A rear-view camera sits in a folding housing on top of a crawler's gearbox. Design the housing's body; its flat rear cover is a separate piece. Heights are from the gearbox's top, lengths forward from the joint to the cover.

The camera is screwed into the cover at height 80 and reaches 12 into the housing, with a spare length of lead behind it. A connector enters through the cover at height 36, 8 off the middle. A relief valve with an M8 x 1 thread, 8 long, must reach the room inside.

A torque hinge of 3 N m is held by two M4 screws that pass through the cover at height 8, 15 each side of the middle. Its axis is 13 behind the joint and 18 below the gearbox's top. When the housing is folded back by 90 degrees it must clear a small pipe, so keep it within 50 forward of the hinge axis and 55 each side.

It sees 10 m of water and hard knocks. We build 150 a year.

The fold limits the depth. I make the body 32 deep, so its front stands 45 from the hinge axis, 5 inside the limit. It is 98 across at its widest.

It is milled from one block of 6061-T6, outside from the front and room from behind, and anodised black. One piece has no seam besides the cover's. The room is 21 deep, which leaves 9 behind the camera for its lead, and 11 of solid wall in front against knocks.

A groove for a 1.5 mm seal cord runs round the room. The eight M3 threads for the cover and the two M4 threads for the hinge lie outside it and are blind.

The relief valve goes into a 45 degree shoulder, where its 16 mm deep port meets the room. Above the shoulders a solid neck, 26 to 30 wide, rises to 138.

Housing, cover and camera, with the connector, relief valve, hinge leaf and screws that fold with them, come to about 0.9 kg. Folded, they pull with 0.9 × 9.81 × 0.08 = 0.7 N m, which the 3 N m hinge holds.

The model, in CadQuery:

```python
"""Rear housing."""

from math import sqrt
import cadquery as cq

LEFT = (1, 0, 0)
AFT = (0, 1, 0)
SIDES = (1, -1)  # left, right
PITCH = {2: 0.4, 2.5: 0.45, 3: 0.5, 4: 0.7, 5: 0.8, 6: 1, 8: 1.25}  # ISO 261 coarse
GROOVE = {1: (1.6, 0.75), 1.5: (2.1, 1.15), 2: (2.7, 1.5)}  # width and depth for a cord, after ISO 3601-2
GEARBOX_H = 67
REAR_DEPTH = 24
REAR_PANEL = 8
REAR_SIDE = [(41, 0), (49, 48), (48, 78), (15, 111), (13, 138)]
REAR_ROOM, REAR_FLOOR = [(32, 18), (38, 48), (37, 73), (11, 99)], -21
REAR_SCREWS = [(s * x, z) for s in SIDES for x, z in ((35, 6), (44, 48), (39, 80), (8, 108))]
HINGE_Z = 49
HINGE_HOLE = (15, 26)
RELIEF_AT, RELIEF_WAY = (-31, -12, 95), (-sqrt(0.5), 0, sqrt(0.5))


def at_y(y, *wires):
    """Wires on a workplane with axes x and z; it extrudes forward."""
    plane = cq.Workplane("XZ", origin=(0, y, 0))
    return plane.newObject([w.moved(plane.plane.location) for w in wires]).toPending()


def place(point, way):
    """A place whose z axis points along way."""
    return cq.Plane(point, LEFT if abs(way[0]) < 0.5 else AFT, way).location


def outline(*corners):
    """A polygon; a third number rounds that corner."""
    face = cq.Face.makeFromWires(cq.Wire.makePolygon([cq.Vector(c[0], c[1], 0) for c in corners], close=True))
    for u, v, r in (c for c in corners if len(c) == 3):
        corner = min(face.Vertices(), key=lambda p: (p.Center() - cq.Vector(u, v, 0)).Length)
        face = face.fillet2D(r, [corner])
    return face.outerWire()


def mirrored(half):
    return [*half, *[(-c[0], *c[1:]) for c in reversed(half)]]


def sink(points, way, *rows):
    """Round holes of rows (diameter, depth) in the face that looks along way."""
    profile = [(0, 0), *[(d / 2, -depth) for d, depth in rows]]
    if rows[-1][0]:
        profile.append((0, -rows[-1][1]))
    tool = cq.Workplane("XZ").polyline(profile).close().revolve(360, (0, 0, 0), (0, 1, 0)).val()
    return cq.Workplane(obj=cq.Compound.makeCompound([tool.moved(place(p, way)) for p in points]))


def drill(points, way, d, depth):
    return sink(points, way, (d, 0), (d, depth))


def tap(points, way, d, depth):
    """A blind thread over its tapping hole."""
    core, deep = d - PITCH[d], depth + 1.6 * PITCH[d]
    return sink(points, way, (d, 0), (d, depth), (core, depth), (core, deep), (0, deep + 0.3 * core))


def groove(y, path, cord):
    """The groove for a seal cord along path(grow)."""
    width, depth = GROOVE[cord]
    return at_y(y, path(width / 2), path(-width / 2)).extrude(depth)


def rear_room(grow):
    loop = outline(*mirrored([(x, z, 7) for x, z in REAR_ROOM]))
    return loop.offset2D(grow)[0] if grow else loop


def rear_path(grow):
    return rear_room(2.2 + grow)


def rear_outline(inset=0, below=0):
    (foot, _), *rest = REAR_SIDE
    lean = (rest[0][0] - foot) / rest[0][1]
    shape = outline(
        *mirrored([(foot - lean * below, -below), *[(x, z, r) for (x, z), r in zip(rest, (120, 24, 10, 12))]])
    )
    return shape.offset2D(-inset)[0] if inset else shape


housing = at_y(0, rear_outline(below=20)).extrude(REAR_DEPTH).faces("<Y").edges().fillet(3)
housing = housing.union(at_y(-REAR_DEPTH, rear_outline(inset=5, below=20)).extrude(REAR_PANEL))
housing = housing.faces("<Y").edges().fillet(6)
housing = housing.cut(cq.Workplane("XY").box(140, 100, 40).translate((0, 0, -20)))
# room for the rear camera and the spare length of its lead
housing = housing.cut(at_y(0, rear_room(0)).extrude(-REAR_FLOOR))
housing = housing.cut(groove(0, rear_path, 1.5))
housing = housing.cut(tap([(x, 0, z) for x, z in REAR_SCREWS], AFT, 3, 7))
housing = housing.cut(tap([(s * HINGE_HOLE[0], 0, HINGE_Z + HINGE_HOLE[1] - GEARBOX_H) for s in SIDES], AFT, 4, 10.5))
housing = housing.cut(drill([RELIEF_AT], RELIEF_WAY, 8, 16))  # M8 x 1

result = housing
```
